- Innermost ring of a cryopump's louver. Water vapour freezes on it, and it keeps room heat off a colder array behind. Other gas must still pass between the rings.
- Datum: the louver's axis and the underside of its four spokes. The inlet is below.
- Each spoke has a tooth 2 mm thick. Its edge slopes at 60° to the horizontal, from 12 mm radius, 6.2 mm below the datum, to 15.6 mm radius at the datum. The ring is held on these edges.
- Inside stands a hub 20 mm across, its lower end rounded to 6 mm radius and 12 mm below the datum.
- Outside follows a parallel ring, 6 mm further out, whose small end is 31 mm across.
- Seen along the axis, no gap may show on either side.
- High vacuum, about 80 K, at times 70 °C.
- Yearly need: 400.

I spin this ring from 0.8 mm OFHC copper as an open cone and cut out its middle. It is nickel plated after the louver is soldered.

The cone follows the teeth at 60° and touches each over about 7 mm. It ends at the spokes' underside, 32.5 mm across outside. That overlaps the next ring's 31 mm opening by about 0.75 mm on each side, so no gap shows along the axis. The channel between the two is 6 × sin 60° − 0.8 = 4.4 mm wide. At 45° it would be only 3.4 mm.

The small end is 19 mm across, less than the 20 mm hub, so that gap is covered too. The hub's rounded end leaves about 0.9 mm of clearance.

The bend has a 1.6 mm inside radius, and the cut leaves part of it as the lower edge.

The ring takes at most 418 W/m² × 5.5 cm² = 0.23 W, which leaves through the four teeth.

The model, in build123d:

```python
"""Louver ring A. The origin is on the axis, 10.5 mm below the spokes' underside; the inlet is below."""

from math import cos, radians, sin, tan
from build123d import *

LOUVER_H = 10.5
LOUVER_T = 0.8
LOUVER_SLOPE = 60
LOUVER_BEND = 1.6
LOUVER_R = [9.5 + 6 * k for k in range(6)]  # small end of each ring; they overlap, and air and argon pass round the last


def polar(r, angle):
    return r * cos(radians(angle)), r * sin(radians(angle))


def disc(d, z0, z1, mode=Mode.ADD):
    with Locations((0, 0, (z0 + z1) / 2)):
        Cylinder(d / 2, abs(z1 - z0), mode=mode)


def bore(d, z0, z1, at=((0, 0),)):
    with Locations(*at):
        disc(d, z0, z1, Mode.SUBTRACT)


def section(*points):
    """A half section from radii and heights, to be revolved."""
    return Face(Wire.make_polygon([(r, 0, z) for r, z in points]))


def rims(builder, d, *heights):
    return [e for e in builder.edges().filter_by(GeomType.CIRCLE)
            if abs(e.radius - d / 2) < 1e-4 and any((e.arc_center - Vector(0, 0, z)).length < 1e-4 for z in heights)]


def make_dish(flat, slope, rise, t, corner=0):
    """Sheet that is flat out to a radius and rises from there; its thickness lies underneath."""
    rim, heel, (dr, dz) = flat + rise / tan(radians(slope)), flat + t * tan(radians(slope / 2)), polar(t, slope - 90)
    with BuildPart() as dish:
        revolve(section((0, -t), (heel, -t), (rim + dr, rise + dz), (rim, rise), (flat, 0), (0, 0)), Axis.Z)
        if corner:
            fillet(rims(dish, 2 * flat, 0), corner)
            fillet(rims(dish, 2 * heel, -t), corner + t)
    return dish.part


k = 0

with BuildPart() as ring:
    add(make_dish(LOUVER_R[k], LOUVER_SLOPE, LOUVER_H, LOUVER_T, LOUVER_BEND))
    bore(2 * LOUVER_R[k], -LOUVER_T, LOUVER_H)

result = ring.part
```
